Outer side of a sliding blade hood on a wall saw. Datum: spindle axis and this side's inner face; "forward" is toward the wall.

- It closes a welded hood 170 mm high that reaches from 20 to 77 mm forward.
- Two rollers on M5 screws, 72 mm forward and 68 mm above and below.
- Two guide rods with M5 end screws, 14.5 mm outside the inner face and 42 mm above and below. They end 74 mm forward.
- A depth stop meets the hood midway between the rods, with up to 790 N.
- A proximity switch of 8 mm diameter, 38 mm behind the spindle and 22 mm up, faces this side 4.5 mm from the datum face. Its range is 2 mm. It must respond once the hood slides back, through a groove 24 mm wide.
- The hood slides back 48 mm; a fixed block starts 30 mm behind the spindle.
- Grit. 400 a year.

One bent sheet can close the hood, carry the rollers, take the rods and work the switch. I use 3 mm S235, which also puts the outer face 1.5 mm from the switch.

The front edge is bent outward into a flange 104 mm wide that reaches 23.5 mm out. Its rear face lies at 74 mm, where the rods end and the stop lands. With 790 N at 11.5 mm from the sheet, the bend sees about 60 MPa if the whole width works, and 120 MPa if half does.

Above and below the flange the sheet stays flat to the front edge and holds the rollers. For bending, slots 3 mm wide and 9 mm deep part it from the flange. Left open, these slots would let grit out of the hood, and so would a 1.5 mm gap, 104 mm long, between the round of the bend and the edge of the hood's front sheet. So both are filled with weld: the slots once the sheet is bent, dressed flush on both faces, and the gap when the side is welded to the hood, dressed flush in front. The program draws the side with this weld in place.

A 20 mm wide flag runs back to 34 mm behind the spindle, level with the switch's edge, so the first movement begins to cover it. The holes are drilled after welding, to keep rods and rollers true.

CAD program (CadQuery, mm):

```python
"""Hood side. It closes the hood and carries the rollers; its flange takes the rods, and its flag works the wall switch.

Its origin lies on the spindle's axis, 97.5 inside the inner face. x points outward, y toward the wall and z up, so FRONT points away from the wall.
"""

import cadquery as cq

SIDES = (-1, 1)
CLEAR = {3: 3.4, 4: 4.5, 5: 5.5, 6: 6.6, 8: 9, 10: 11}  # ISO 273 medium
GUARD_R = 82
GUARD_SPAN = (44, 94)
GUARD_COVER_T = 2
HOOD_T = 1.5
HOOD_SIDE_T = 3
HOOD_GAP = 1.5
HOOD_SPAN = (20, 77)
HOOD_HALF, HOOD_SIDE_X = GUARD_R + HOOD_GAP + HOOD_T, GUARD_SPAN[1] + GUARD_COVER_T + HOOD_GAP
ROLLER_Y = 72
ROLLER_Z = 68
HOOD_ROD_X = 112
HOOD_RODS = 84
HOOD_ROD_TAP = (5, 16)
HOOD_FLANGE = (121, 104)
WALL_SWITCH = (8, 40)
WALL_SWITCH_AT = (-38, 22)
FLAG_W = 20


def block(x, y, z):
    """A block between limits."""
    size = [abs(b - a) for a, b in (x, y, z)]
    return cq.Workplane("XY").box(*size, centered=False).translate((min(x), min(y), min(z)))


HOOD_ROD_Z = [s * HOOD_RODS / 2 for s in SIDES]

(rear, sole), (tip, width), t = HOOD_SPAN, HOOD_FLANGE, HOOD_SIDE_T
sheet, (switch_y, switch_z) = (HOOD_SIDE_X, HOOD_SIDE_X + t), WALL_SWITCH_AT

# a sheet with a square bend of inside radius t
side = (
    cq.Workplane("XY")
    .polyline([
        (tip, sole), (sheet[0], sole), (sheet[0], rear),
        (sheet[1], rear), (sheet[1], sole - t), (tip, sole - t),
    ])
    .close()
    .extrude(width / 2, both=True)
    .edges(cq.selectors.NearestToPointSelector((sheet[0], sole, 0)))
    .fillet(2 * t)
    .edges(cq.selectors.NearestToPointSelector((sheet[1], sole - t, 0)))
    .fillet(t)
)
side = (
    side
    .union(block(sheet, (rear, sole - 3 * t), (-HOOD_HALF, HOOD_HALF)))
    .union(block(sheet, (switch_y + WALL_SWITCH[0] / 2, rear), (switch_z - FLAG_W / 2, switch_z + FLAG_W / 2)))
    .union(block((HOOD_SIDE_X, HOOD_SIDE_X + 2 * t), (sole - HOOD_T, sole), (-width / 2, width / 2)))  # weld between the bend's round and the hood's front sheet
)
for s in SIDES:
    side = side.union(block(sheet, (rear, sole), (s * width / 2, s * HOOD_HALF)))  # the blank's relief slot, t wide and 3 t deep beside the flange, is filled with weld

roller_holes = (
    cq.Workplane("YZ", origin=(HOOD_SIDE_X, 0, 0))
    .pushPoints([(ROLLER_Y, s * ROLLER_Z) for s in SIDES])
    .circle(5 / 2)
    .extrude(t)
)
rod_holes = (
    cq.Workplane("XZ", origin=(0, sole, 0))
    .pushPoints([(HOOD_ROD_X, z) for z in HOOD_ROD_Z])
    .circle(CLEAR[HOOD_ROD_TAP[0]] / 2)
    .extrude(t)
)

result = side.cut(roller_holes).cut(rod_holes)
```
